- Half of a small V-belt wheel on the tail of an alternator's shaft. An identical half meets it at the belt's middle plane, which is the datum. Each alternator needs two, so 60,000 a year.
- Belt: ISO 4183 section A, 13 × 8 mm, driving an accessory. Both strands together pull 250 N in any direction.
- Shaft: 11.96 mm across, with a flat 5.1 mm from its axis that should drive the wheel. The flat runs from 2.5 mm ahead of the datum to 1 mm behind it, where the shaft steps down to an M10 thread.
- The pair is clamped between an 18 mm spacer in front and an 18.1 mm spring washer under a nut. The nut must press on the wheel, not on the shaft's step.
- Speed up to 6,600 rpm, 7,920 rpm briefly; open, dusty air.

A light belt load and 60,000 pieces a year suit a pressing better than a turned wheel. Two equal dishes set back to back form the groove, so one set of tools makes both. The flat in the bore is symmetrical, and still lines up when one half is turned over.

- **Sheet: S355, 1.5 mm.** The rear half reaches 0.5 mm beyond the shaft's step, so the nut clamps the wheel. The belt's wedge pushes each flank with up to 250 / (2 × sin 17°) = 430 N, spread along the wrap.
- **Groove: 13 mm wide at the 58 mm rim, 34° between the flanks.** The flanks stay straight to 11 mm depth, past the belt's 8 mm, so it cannot bottom.
- **Flat middle** out to about 11.9 mm radius gives spacer and washer a full seat.
- **Bore 12.25 mm, with its flat 5.22 mm from the axis.** The play lets the wheel slide on.

Zinc plating protects the steel.

The model, in OpenSCAD:

```openscad
// Rear wheel half. Two of these pressings, back to back, form the groove.

$fn = 180;

REAR_BEARING = [12, 32, 10];
TAIL_FLAT = 5.1;
BELT_WIDTH = 13;
GROOVE_ANGLE = 34;
WHEEL_D = 58;
WHEEL_T = 1.5;
WHEEL_DEPTH = 12;
WHEEL_BEND = 4.5;
WHEEL_PLAY = 0.25;

r = WHEEL_D / 2;
top = BELT_WIDTH / 2;
slope = tan(GROOVE_ANGLE / 2);

// The belt's side of a half, from the flat middle to beyond the rim.
wheel_flank = [
    [r - WHEEL_DEPTH - 3.5, 0],
    [r - WHEEL_DEPTH, top - WHEEL_DEPTH * slope],
    [r + 5, top + 5 * slope]
];

// Angles of the flank's two slopes, and the centres of the bends between them.
foot = wheel_flank[1] - wheel_flank[0];
steep = atan2(foot[1], foot[0]);
shallow = GROOVE_ANGLE / 2;
low_bend = wheel_flank[0] + WHEEL_BEND * [-tan(steep / 2), 1];
high_bend = wheel_flank[1]
    - WHEEL_BEND * tan((steep - shallow) / 2) * [cos(steep), sin(steep)]
    + WHEEL_BEND * [sin(steep), -cos(steep)];

function arc(centre, radius, from, to, steps = 16) =
    [for (i = [0 : steps])
        let (a = from + (to - from) * i / steps)
        centre + radius * [cos(a), sin(a)]];

// One side of the sheet, at a height above the belt's side.
function sheet_side(height) = concat(
    [[4, height]],
    arc(low_bend, WHEEL_BEND - height, -90, steep - 90),
    arc(high_bend, WHEEL_BEND + height, steep + 90, shallow + 90),
    [wheel_flank[2] + height * [-sin(shallow), cos(shallow)]]
);

function reversed(points) = [for (i = [len(points) - 1 : -1 : 0]) points[i]];

module wheel_profile() {
    intersection() {
        polygon(concat(sheet_side(0), reversed(sheet_side(WHEEL_T))));
        square([WHEEL_D / 2, BELT_WIDTH]);
    }
}

module tail_hole() {
    difference() {
        circle((REAR_BEARING[0] + WHEEL_PLAY) / 2);
        translate([TAIL_FLAT + WHEEL_PLAY / 2, -6])
            square([3, 12]);
    }
}

difference() {
    rotate_extrude()
        wheel_profile();
    translate([0, 0, -2 * WHEEL_T])
        linear_extrude(4 * WHEEL_T)
            tail_hole();
}
```
